- Layer of the core that carries a servo motor's magnets and passes their torque to the shaft.
- Shaft seat: 44.06 mm, with a lengthwise groove 8 mm wide whose floor is 19 mm from the axis.
- Magnets: eight poles, each a 40° arc, bonded on at 51 mm radius. The field in the air gap is about 0.75 T and stands still relative to the core.
- Four M5 tie rods at 35 mm radius, 90° apart, one in line with the groove, clamp the layers.
- Peak torque is 140 N m at up to 3,000 rpm.
- The core should be light, and its outside must run true to the shaft.
- Enough for 1,500 cores a year, each 170 mm long.

Because the field doesn't move relative to the core, thin electrical steel would gain little. Plain DC01 at 2.5 mm needs only 68 sheets a core, about 102,000 a year, which pays for a progressive die. Bore and outside are cut at one station, so they run true to each other.

The bore is 44 mm, 0.06 mm tight on the shaft. A tongue 7.8 mm wide lies in the groove with 0.2 mm play. Even without the press fit, 140 N m puts only about 20 MPa on the tongues' flanks.

Four windows between 27 and 42 mm radius save mass. The ring outside them is 9 mm wide: half a pole, 17.8 mm of arc at 0.75 T, gives it about 1.5 T. The spokes are 11 mm wide, which leaves 2.75 mm on each side of the 5.5 mm rod holes. Window corners have 3 mm radii.

CAD program (FreeCAD, mm):

```python
"""Rotor lamination."""

import FreeCAD as App
import Part
from FreeCAD import Vector

CLEAR = {3: 3.4, 4: 4.5, 5: 5.5, 6: 6.6, 8: 9, 10: 11, 12: 14}
CORE_SEAT_D = 44
ROTOR_D = 102
ROTOR_SHEET_T = 2.5
CORE_WAY_W, CORE_WAY_DEEP, TONGUE_PLAY = 8, 3, 0.2  # a tongue of each sheet lies in this groove of the shaft
WINDOW_RADII, SPOKE_W, WINDOW_FILLET = (27, 42), 11, 3
TIE_R = 35


def upright_edges(shape):
    return [e for e in shape.Edges if e.BoundBox.ZLength > ROTOR_SHEET_T / 2]


def rotor_windows():
    ring = Part.makeCylinder(WINDOW_RADII[1], ROTOR_SHEET_T)
    ring = ring.cut(Part.makeCylinder(WINDOW_RADII[0], ROTOR_SHEET_T))
    for length, width in ((ROTOR_D, SPOKE_W), (SPOKE_W, ROTOR_D)):
        ring = ring.cut(Part.makeBox(length, width, ROTOR_SHEET_T, Vector(-length / 2, -width / 2, 0)))
    return [w.makeFillet(WINDOW_FILLET, upright_edges(w)) for w in ring.Solids]


sheet = Part.makeCylinder(ROTOR_D / 2, ROTOR_SHEET_T)
sheet = sheet.cut(Part.makeCylinder(CORE_SEAT_D / 2, ROTOR_SHEET_T))

tongue_l = 2 * (CORE_WAY_DEEP - TONGUE_PLAY)
tongue_w = CORE_WAY_W - TONGUE_PLAY
tongue = Part.makeBox(tongue_l, tongue_w, ROTOR_SHEET_T,
                      Vector(CORE_SEAT_D / 2 - tongue_l / 2, -tongue_w / 2, 0))
tongue = tongue.makeFillet(0.5, upright_edges(tongue))
sheet = sheet.fuse(tongue).removeSplitter()

for window in rotor_windows():
    sheet = sheet.cut(window)

for x, y in ((TIE_R, 0), (0, TIE_R), (-TIE_R, 0), (0, -TIE_R)):
    sheet = sheet.cut(Part.makeCylinder(CLEAR[5] / 2, ROTOR_SHEET_T, Vector(x, y, 0)))

result = sheet
Part.show(result)
```
